Quartered tomatoes wait in this part before they fall into a hand-cranked strainer. It should hold at least 1.5 litres, and quarters of a 60 mm tomato (42 mm across the corners) must slide down by themselves.

It stands in a round seat in the iron throat: 53.5 mm bore, about 12.7 mm deep, with a flat ledge at the bottom round a 47 mm opening. Use that ledge as datum. It must lift out by hand for washing, with no catch. On one side a crank turns, so stay within 100 mm of the throat's axis there. Expect 20 N downward from fruit and a resting hand. The juice is acid. Yearly number: 20,000, and it is one of the places where we can save cost.

Polypropylene is food safe, light and cheap at 20,000 a year, and a plain funnel comes out of a straight-pull mould. The wall is an even 2 mm.

The neck is 53.1 mm across, 0.4 mm under the seat, and 14 mm long, so it stands on the ledge. With a closer gap of 0.1 mm it would not always lift out freely: a polypropylene neck of this size comes out of the mould up to about 0.2 mm over or under, and swells by about 0.2 mm more when it is 30 degrees warmer than the iron, so some would be up to 0.3 mm too big and bind. The gap of 0.4 mm just takes up both. The neck also narrows by 0.3 mm toward its end, so even the biggest and warmest comes free as soon as it is lifted. Its bore of about 49 mm passes a 42 mm quarter.

Above the neck the funnel opens at 45 degrees, then turns into a nearly upright bowl that leans out by 3 degrees, which also serves as draft. The bowl holds about 1.1 litres and the funnel 0.65, so 1.75 litres in all. The whole stands 122 mm above the ledge.

The rim is turned down into a lip 190 mm across and 3.5 mm high. It stiffens the thin edge and keeps 5 mm inside the crank's limit. The mould parts under this lip.

CAD program (CadQuery, mm):

```python
"""Hopper."""

from math import radians, tan
import cadquery as cq

SEAT_D, SEAT_Z = 53.5, 30  # the seat's bore, and its ledge's height; HOPPER_TOP, BOWL_Z and FUNNEL_Z count from the same zero, 30 below the ledge
HOPPER_R, HOPPER_TOP, HOPPER_LIP, HOPPER_WALL, HOPPER_PLAY = 95, 152, 3.5, 2, 0.2  # the play, all round the neck, takes up its scatter and its swelling when warm
BOWL_R0, BOWL_R1, BOWL_Z, FUNNEL_Z = 88, 90.5, 105, 44


def slope(angle):
    return tan(radians(angle))


def hopper_shape(inset):
    """The funnel's outside, or its hollow when inset by the wall; z = 0 is the end of the neck."""
    neck, top, rise = SEAT_D / 2 - HOPPER_PLAY - inset, HOPPER_TOP - SEAT_Z, inset * slope(22.5) - SEAT_Z
    knees = [(neck, FUNNEL_Z + rise), (BOWL_R0 - inset, BOWL_Z + rise)]
    return (
        cq.Workplane("XZ")
        .polyline([(0, 0), (neck - 0.15, 0), *knees, (BOWL_R1 - inset, top), (0, top)])
        .close()
        .revolve(360, (0, 0, 0), (0, 1, 0))
        .edges("%CIRCLE")
        .edges("(not <Z) and (not >Z)")
        .fillet(1.5)
    )


def hopper_lip(inset):
    """The turned-down lip's outside, or the groove under it when inset by the wall."""
    return (
        cq.Workplane("XY", origin=(0, 0, HOPPER_TOP - HOPPER_LIP - SEAT_Z))
        .circle(HOPPER_R - inset)
        .extrude(HOPPER_LIP - inset)
        .edges(">Z")
        .fillet(HOPPER_LIP - 0.5 - inset)
    )


hopper = (
    hopper_shape(0)
    .union(hopper_lip(0))
    .cut(hopper_lip(HOPPER_WALL).cut(hopper_shape(0)))  # groove under the lip
    .cut(hopper_shape(HOPPER_WALL))
)

result = hopper
```
